We need the base plate of a single-use liquid mixer chip, 5,000 a year. It is also the floor of the chip's channels.

A clear PDMS silicone block, 25 x 13 mm, sits centred on its top face. The block's underside has open channels 0.08 mm high, carrying water and ethanol at 2 bar. The joint must seal over the whole face without anything that could run into them.

The plate goes into clips and holders for ISO 8037-1 microscope slides: 75 to 76.2 mm long, 25 to 26 mm wide, 1 to 1.2 mm thick. Some holders carry it only at its ends, 70 mm apart, while a user pushes a pin into the block near the middle with up to 5 N. The seal must not be flexed noticeably.

Users watch the flow through the plate under a microscope and handle it in thin gloves, at 15 to 30 °C.

The plate must be clear, stiff and flat, and it must bond to PDMS without adhesive. Soda-lime glass does all four: after oxygen plasma, PDMS bonds to it on contact.

The 5 N push gives 5 x 70 / 4 = 88 N·mm at mid-span. On a 25 x 1.1 mm section that is 17 MPa, against about 45 MPa usual for float glass under short loads. The sag is 0.2 mm. A plastic of 3 GPa would sag over 4 mm.

I take 75 x 25 mm, the smallest outline the standard allows, so the tolerance runs only upwards, +0.2/-0. The 1.1 mm thickness is the middle of the allowed range.

The plate is scored and snapped from float sheet, which is already flat and clear, so only the edges need grinding. The four corners are clipped by 0.7 mm, because a square glass corner chips and cuts gloves. The faces stay plain: any step under the block would open a leak.

CAD program (FreeCAD, mm):

```python
"""Slide."""

import FreeCAD as App
import Part
from FreeCAD import Vector

SLIDE_L, SLIDE_W, SLIDE_T = 75, 25, 1.1
CORNER_CLIP = 0.7

x, y = SLIDE_L / 2, SLIDE_W / 2
outline = Part.makePolygon([
    Vector(-x + CORNER_CLIP, -y, 0),
    Vector(x - CORNER_CLIP, -y, 0),
    Vector(x, -y + CORNER_CLIP, 0),
    Vector(x, y - CORNER_CLIP, 0),
    Vector(x - CORNER_CLIP, y, 0),
    Vector(-x + CORNER_CLIP, y, 0),
    Vector(-x, y - CORNER_CLIP, 0),
    Vector(-x, -y + CORNER_CLIP, 0),
    Vector(-x + CORNER_CLIP, -y, 0),
])
slide = Part.Face(outline).extrude(Vector(0, 0, SLIDE_T))

result = slide
Part.show(result)
```
